A wire guard covers the intake of the sprayer's 914 mm fan. It needs an outer member that ties the wires together and fixes the guard to the fan's mouth, and that is your part.

From the fan's axis: the mouth ends in a flat flange of 1.9 mm sheet, up to 510 mm radius. It has four 6.6 mm holes on a 998 mm circle, the first at 22.5°, for M6 screws with nuts. The emergency stop box stands behind the guard, 25 mm from your part's outer face, and covers the hole at 202.5°. Eight square wires of 6.35 mm run radially at 0°, 45° and so on. They end at 505 mm radius and lie on your part's outer face. A round mesh screen, 957 mm across, sits within your part, flush with that face.

The guard must come off for fan service. It sees vibration, wet spray and leaves. Make 50 a year.

Everything here lies in one plane, so a flat ring does the job without bending or joints. It is laser cut from 3.04 mm stainless 304 and passivated after the guard is welded.

The outside is 1,020 mm, equal to the flange. The bore is 958 mm, so the mesh drops in with 0.5 mm all round. That leaves a band 31 mm wide, and each radial wire lies on 26 mm of it, enough for a sound resistance weld.

Four 6.6 mm holes on the 998 mm circle start at 67.5° and fall midway between wires. Starting at 22.5°, like the mouth's, they would put one screw at 202.5°, with only 22 mm between its head and the stop box, and a 4 mm key's short arm is about 25 mm long. The mouth's designer is therefore asked to have the mouth welded on 45° further round, which brings its holes into line with these: all four screws then clear the box, and a key can reach each of them. About 8 mm of metal remains outside each hole. The mouth's flange backs the ring once it is screwed down, so it needs no greater thickness.

The model, in build123d:

```python
"""Guard rim."""

import math
from build123d import *

SHEET = 3.04
CLEAR = {4: 4.5, 5: 5.5, 6: 6.6, 8: 9, 10: 11, 12: 13.5, 14: 15.5, 16: 17.5, 20: 22}  # clearance holes
DRUM_R = 462
MOUTH = ((DRUM_R - 2, 0), (470, 0), (482, 38), (510, 38))
GUARD_CIRCLE = 998
CUT = Mode.SUBTRACT


def polar(r, degrees):
    return r * math.cos(math.radians(degrees)), r * math.sin(math.radians(degrees))


def ring_of(d, count, first=0):
    return [polar(d / 2, first + 360 * k / count) for k in range(count)]


def bores(d, points, start=-1, end=60, on=Plane.XY):
    """Holes square to a plane, between two heights above it."""
    add([Solid.make_cylinder(d / 2, end - start, on.offset(start).shift_origin(on.from_local_coords((*p, start)))) for p in points], mode=CUT)


def flat(t, face, *holes):
    """A cut plate with its holes, each given as (diameter, centres)."""
    with BuildPart() as plate:
        extrude(face, t)
        for d, centres in holes:
            bores(d, centres)
    return plate.part


def disc(d):
    return Face(Wire.make_circle(d / 2))


result = flat(SHEET, disc(2 * MOUTH[-1][0]), (2 * MOUTH[2][0] - 6, [(0, 0)]), (CLEAR[6], ring_of(GUARD_CIRCLE, 4, 67.5)))  # screws clear of the stop box
```
